The rotating core of a sprung metal wheel turns on a fixed hub and carries the tyre's spring leaves.

Positions z run outward along the axis from the tread's middle.
- Two bearings, 100 mm outside and 10 wide, at z = −26 to −16 and 22 to 32, with a spacer between their outer rings.
- Shaft seal, 110 × 12 mm, at −46 to −34. The hub's 114 mm step ends at −47, and its larger flange begins at −51.
- End cap: 99.98 mm spigot, seat at z = 50, six M4 screws on a 152 mm circle.
- Leaf pivots: 40 bushes, 7 mm outside, on a 174 mm circle, at z = 46 to 50.
- A separate inner flange, 122 mm bore, seats at z = −46 with six M4 screws on a 132 mm circle. Through its 24 holes of 10 mm, on a 152 mm circle and the first 7.5° from a screw, a driver reaches the cap's screws.
- Between the flanges, stay within 80 mm radius.
- 600 N radial, 52.5 N m; up to 55 °C, dusty.
- 12 a year.

Bearings, seal, cap and leaves must all run true to one axis. I therefore turn the drum from solid 6061-T6 with its outer flange in one piece, and drill the hole circles afterwards.

The bearing bore is 99.95 mm, 0.05 tight, since the outer rings turn against the load. At 35 degrees above the shop, aluminium outgrows steel by about 0.04 mm, so the fit still holds. For assembly the drum is warmed to 100 °C and grows by 0.18 mm. A 95 mm shoulder stops the inner bearing.

The wall over the bearings is 4 mm. The outer flange, 186 × 4 mm, has forty 7 mm holes for the bushes. At the other end a 142 mm collar takes the inner flange's screws, and a 121.8 mm nose centres it. The nose also laps over the hub's step with 0.5 mm of radial gap. Packed with grease, that gap keeps dust from the seal.

The part in build123d (millimetres):

```python
"""Drum."""

import math
from build123d import *

CLEAR = {3: 3.4, 4: 4.5, 5: 5.5, 6: 6.6, 8: 9}  # clearance holes, ISO 273 medium
TILES = 40  # tread tiles, and as many spring leaves
JOURNAL_R = 87
LEAF_BUSH_OD = 7
FLANGE_D = 186
FLANGE_Z = 46
FLANGE_T = 4
FLANGE_HOLES = 24
FLANGE_HOLE_R = 76
FLANGE_SCREWS, FLANGE_SCREW_R = 6, 66
WHEEL_BEARING_Z, WHEEL_STACK_END = (-26, 22), 32
DRUM_SEAT = 99.95
DRUM_NOSE = -FLANGE_Z - FLANGE_T  # it pilots the inner flange, and laps over the hub's step as a labyrinth that is packed with grease
DRUM_COLLAR, DRUM_WAIST = (142, -38), [(116, -38), (116, -28), (108, -28), (108, FLANGE_Z)]
DRUM_OUTSIDE = [(120.8, DRUM_NOSE), (121.8, DRUM_NOSE + 0.5), (121.8, -FLANGE_Z), (141, -FLANGE_Z), (142, 0.5 - FLANGE_Z), DRUM_COLLAR, *DRUM_WAIST, (FLANGE_D, FLANGE_Z), (FLANGE_D, 49.5), (FLANGE_D - 1, FLANGE_Z + FLANGE_T)]
DRUM_BEARING_BORE = [(102, FLANGE_Z + FLANGE_T), (100, 48), (100, WHEEL_STACK_END + 1), (DRUM_SEAT, WHEEL_STACK_END + 0.5), (DRUM_SEAT, WHEEL_BEARING_Z[0]), (95, WHEEL_BEARING_Z[0]), (95, -34)]
DRUM_SEAL_BORE = [(116, DRUM_NOSE), (115, DRUM_NOSE + 0.5), (115, -FLANGE_Z), (111, -FLANGE_Z), (110, -44.5), (110, -34), (95, -34)]
CAP_SCREWS = 6
CAP_SCREW_R = FLANGE_HOLE_R


def polar(radius, angle):
    return radius * math.cos(math.radians(angle)), radius * math.sin(math.radians(angle))


def ring_of(radius, count, start=0):
    return [polar(radius, start + 360 * k / count) for k in range(count)]


def half_section(points):
    """The half section of a turned piece, from (diameter, z)."""
    with BuildSketch(Plane.XZ, mode=Mode.PRIVATE) as sketch:
        Polygon(*[(d / 2, z) for (d, z), last in zip(points, [None, *points]) if (d, z) != last], align=None)
    return sketch.sketch


def holes(points, d, z=None, depth=None):
    """Cutters along z: right through, or from z to a depth (negative: downward)."""
    low, length = (-500, 1000) if z is None else (min(z, z + depth), abs(depth))
    return [Solid.make_cylinder(d / 2, length, Plane((x, y, low))) for x, y in points]


JOURNAL_AT = ring_of(JOURNAL_R, TILES)
CAP_SCREW_START = 2.5 * 360 / FLANGE_HOLES  # in line with holes of the inner flange, through which a driver reaches them
CAP_SCREW_AT = ring_of(CAP_SCREW_R, CAP_SCREWS, CAP_SCREW_START)

with BuildPart() as drum:
    revolve(half_section(DRUM_OUTSIDE + DRUM_BEARING_BORE + DRUM_SEAL_BORE[::-1]), Axis.Z)
    add(holes(JOURNAL_AT, LEAF_BUSH_OD), mode=Mode.SUBTRACT)
    add(holes(CAP_SCREW_AT, CLEAR[4]), mode=Mode.SUBTRACT)
    add(holes(ring_of(FLANGE_SCREW_R, FLANGE_SCREWS), 4, -FLANGE_Z, 10), mode=Mode.SUBTRACT)  # M4

result = drum.part
```
